- Carries a tiller's drive from a bevel gear in the middle out to a chain at the side.
- Datum: the bevel wheel's front face; x toward the chain.
- Along x: bevel wheel 0 to 34, spacer 34 to 47, taper roller bearing 47 to 66, lip seal 71 to 78; then bearing 528 to 547, spacer 547 to 560, chain wheel 560 to 586.
- Bearings and seal have 40 mm bores. Both wheels have bores for a 24-tooth involute spline of module 1.5 with a pressure angle of 20 degrees.
- End plates with about 2 mm of shims at each shaft end draw everything together and set the bearings' play.
- Worst load: 687 N m when the clutch slips. The chain then pulls 13.4 kN at x 577. The bevel wheel's teeth are pushed at x 2, 60 mm from the axis: 11.4 kN along the rim, 2.3 kN inward and 3.4 kN toward the chain.
- Runs inside a tube of 60 mm bore, with oil at both ends. 300 a year.

Both wheels overhang their bearings, so the weak places are where the splines run out beside those bearings. The shaft is 32 mm thick there. 687 N m gives 107 MPa of shear, and the chain's pull, 22 mm away, adds 92 MPa of bending: about 207 MPa combined. The bevel end is the worst place: the forces on the teeth, 37 mm away, bend the shaft with about 440 N m. That is 137 MPa, and about 230 MPa combined.

A sharp corner at either place would invite fatigue. Both splines therefore run out in a wide fillet of 10 mm radius, hidden under the spacer and the edge of the bearing. 42CrMo4, bought quenched and tempered, is turned from 42 mm bar, so the long middle part keeps the bar's size.

The shaft is 582 mm long, from x 2 to 584, which leaves 2 mm for shims at each end. An M12 thread in each end takes the end plate's bolt. The seats are ground to 40.01 mm; the one at the bevel end runs on past the bearing, so that the seal has a ground face too.

The model, in CadQuery:

```python
"""Cross shaft. It lies along z, from its bevel end toward the chain; z = 0 is the brief's x 2."""

import math
import cadquery as cq


def polar(centre, radius, angle):
    return centre[0] + radius * math.cos(math.radians(angle)), centre[1] + radius * math.sin(math.radians(angle))


ORIGIN = (0, 0)
LEAD_IN = 0.5
PITCH = {4: 0.7, 6: 1, 8: 1.25, 10: 1.5, 12: 1.75, 16: 2, 18: 1.5}
TAP_DRILL = {4: 3.3, 6: 5, 8: 6.8, 10: 8.5, 12: 10.2, 16: 14, 18: 16.5}
SEAT_40 = 40.01
LARGE_SPLINE = (1.5, 24)  # involute: module, teeth
LARGE_TIP = 39
RELIEF_FLAT, RELIEF_R = 4.2, 10  # where a wheel overhangs its bearing, the hob runs out in a wide fillet and not in a square neck
SPLINE_PLAY = 0.12
END_THREAD = 26
SHIM_T = 2
SPLIT_X = 34
TILLER_WHEEL_FRONT = 38
LARGE_SPACER_L = 13
SPIGOT_L = 8
INSIDE_X = 611
CHAIN_HUB_X = INSIDE_X + SPIGOT_L + LARGE_SPACER_L
CHAIN_WHEEL_L = 26
CROSS_SHAFT_L = CHAIN_HUB_X + CHAIN_WHEEL_L - SPLIT_X - TILLER_WHEEL_FRONT - 2 * SHIM_T
CROSS_SHAFT_STEPS = [(LARGE_TIP, 33), (SEAT_40, 80), (42, 524), (SEAT_40, 557), (LARGE_TIP, CROSS_SHAFT_L)]


def turned(steps):
    """A stepped round shaft with a lead-in at each end."""
    length = steps[-1][1]
    first_r, last_r = steps[0][0] / 2, steps[-1][0] / 2
    stairs = [(d / 2, z) for (d, end), start in zip(steps, [0, *[z for _, z in steps]]) for z in (start, end)]
    points = [
        (0, 0),
        (first_r - LEAD_IN, 0),
        (first_r, LEAD_IN),
        *stairs[1:-1],
        (last_r, length - LEAD_IN),
        (last_r - LEAD_IN, length),
        (0, length),
    ]
    return cq.Workplane("XZ").polyline(points).close().revolve(360, (0, 0, 0), (0, 1, 0))


def flank(module, teeth, backlash, low, high, count):
    """(radius, half the tooth's angle) up a 20 degree involute flank."""
    pitch_r, pressure = module * teeth / 2, math.radians(20)
    base_r = pitch_r * math.cos(pressure)
    start = max(low, base_r)
    radii = [low] * (low < base_r) + [start + (high - start) * k / (count - 1) for k in range(count)]
    rolls = [math.acos(min(1, base_r / r)) for r in radii]
    return [(r, math.degrees((math.pi * module / 2 - backlash) / 2 / pitch_r + math.tan(pressure) - pressure - math.tan(a) + a)) for r, a in zip(radii, rolls)]


def tooth_gaps(module, teeth, backlash, start, end):
    """What the hob takes from a blank; a tooth stands on +x."""
    side = flank(module, teeth, backlash, module * (teeth / 2 - 1.25), module * (teeth / 2 + 1.03), 3)
    near = [polar(ORIGIN, r, a) for r, a in side]
    far = [polar(ORIGIN, r, 360 / teeth - a) for r, a in side]
    gap = (
        cq.Workplane("XY", origin=(0, 0, start))
        .moveTo(*near[0])
        .lineTo(*near[1])
        .threePointArc(near[2], near[3])
        .lineTo(*polar(ORIGIN, side[-1][0] + module, 180 / teeth))
        .lineTo(*far[3])
        .threePointArc(far[2], far[1])
        .lineTo(*far[0])
        .close()
        .extrude(end - start)
    )
    gaps = [gap.rotate((0, 0, 0), (0, 0, 1), 360 * k / teeth).val() for k in range(teeth)]
    return cq.Workplane(obj=cq.Compound.makeCompound(gaps))


def tapped_hole(size, depth):
    """A blind tapped hole along -z, with the rest of its drilled hole and the drill's point."""
    core, floor = TAP_DRILL[size] / 2, depth + 3 * PITCH[size]
    return (
        cq.Workplane("XZ")
        .polyline([(0, 0), (0, -floor - 0.6 * core), (core, -floor), (core, -depth), (size / 2, -depth), (size / 2, 0)])
        .close()
        .revolve(360, (0, 0, 0), (0, 1, 0))
    )


def relief(floor, z, way):
    """The hob's run-out, from the teeth's end at z."""
    far = z + way * (RELIEF_FLAT + RELIEF_R)
    return (
        cq.Workplane("XZ")
        .moveTo(floor, z)
        .lineTo(floor, z + way * RELIEF_FLAT)
        .tangentArcPoint((floor + RELIEF_R, far), relative=False)
        .lineTo(2 * floor, far)
        .lineTo(2 * floor, z)
        .close()
        .revolve(360, (0, 0, 0), (0, 1, 0))
    )


steps = CROSS_SHAFT_STEPS
start_thread = 12
end_thread = 12
module, teeth = LARGE_SPLINE
relief_floor = module * (teeth / 2 - 1.35)
first_end, last_start = steps[0][1], steps[-2][1]

piece = turned(steps)
piece = piece.cut(relief(relief_floor, first_end, 1)).cut(relief(relief_floor, last_start, -1))

for start, end in ((0, first_end), (last_start, CROSS_SHAFT_L)):
    piece = piece.cut(tooth_gaps(module, teeth, SPLINE_PLAY, start, end))

piece = piece.cut(tapped_hole(start_thread, END_THREAD).mirror("XY"))
piece = piece.cut(tapped_hole(end_thread, END_THREAD).translate((0, 0, CROSS_SHAFT_L)))

result = piece
```
